A small classroom robot carries a 9 V block battery in a bay that opens downward. This part closes the bay, so that pupils need a tool to reach the battery. Datum: centre of the bay's mouth, on the robot's flat underside.

1. The mouth is 53.1 x 27.1 mm. Halfway along its long edge on the blade's side, a half-round notch for a fingertip reaches 8 mm outward.
2. Two M3 threaded inserts lie 35 mm either side of the centre, on the long axis, flush with the underside. The screws are M3x6.
3. The battery, 48.5 x 26.5 x 17.5 mm, rests on this part with its lower face 1 mm inside the mouth. Foam above presses it down with a few newtons.
4. A blade turns 4 mm below the underside. Its circle comes to 16 mm from the centre, beside one long edge.
5. The floor is 15 mm below, with mats up to 5 mm thick.
6. Indoor use; 300 a year.

The load is just the battery's weight and the foam's push, so a 2 mm plate is enough. It is printed solid in PLA, flat on its outer face.

Except at the notch, the plate laps the mouth by 2 mm all round, which makes it 57.1 x 31.1 mm. Its long edge is then 15.55 mm from the centre, just outside the blade's circle. The notch reaches 6 mm past this edge and stays open there, 15.5 mm wide. A pupil's finger is at least 8 mm thick, so the 6 mm keep it out, and the battery can't come out through the gap. Two rounded ears, 11 mm wide, reach out to the screws and have 3.4 mm holes. Through 2 mm of plate, an M3x6 screw has 4 mm left for the insert.

On the inside, a raised pad 1 mm high enters the mouth with 0.3 mm of play on each side. It places the hatch before the screws go in and holds the battery at its height. Its upper edge is chamfered by 0.4 mm to find the mouth.

The model, in CadQuery:

```python
"""Battery hatch. The origin is the centre of its outer face, 2 mm below the brief's datum; +z points into the bay."""

import cadquery as cq

LUG_W = 9
PLAY = 0.3
EDGE_BREAK = 0.4
M3_CLEAR = 3.4
CELL_L = 48.5
CELL_W = 26.5
CLIP_T = 4
BAY_L, BAY_W = CELL_L + CLIP_T + 2 * PLAY, CELL_W + 2 * PLAY
HATCH_T = 2
HATCH_LAP = 2
HATCH_PAD = 1
HATCH_PITCH = 70


lugs = cq.Workplane("XY").slot2D(HATCH_PITCH + LUG_W + 2, LUG_W + 2).extrude(HATCH_T)

hatch = (
    cq.Workplane("XY")
    .box(BAY_L + 2 * HATCH_LAP, BAY_W + 2 * HATCH_LAP, HATCH_T, centered=(True, True, False))
    .edges("|Z")
    .fillet(3)
    .union(lugs)
    .faces("<Z")
    .edges()
    .chamfer(EDGE_BREAK)
    .faces(">Z")
    .workplane(origin=(0, 0, HATCH_T))
    .rarray(HATCH_PITCH, 1, 2, 1)
    .hole(M3_CLEAR)
)

# the pad enters the bay and carries the battery
pad = (
    cq.Workplane("XY", origin=(0, 0, HATCH_T))
    .box(BAY_L - 2 * PLAY, BAY_W - 2 * PLAY, HATCH_PAD, centered=(True, True, False))
    .edges("|Z")
    .fillet(1)
    .faces(">Z")
    .edges()
    .chamfer(EDGE_BREAK)
)

result = hatch.union(pad)
```
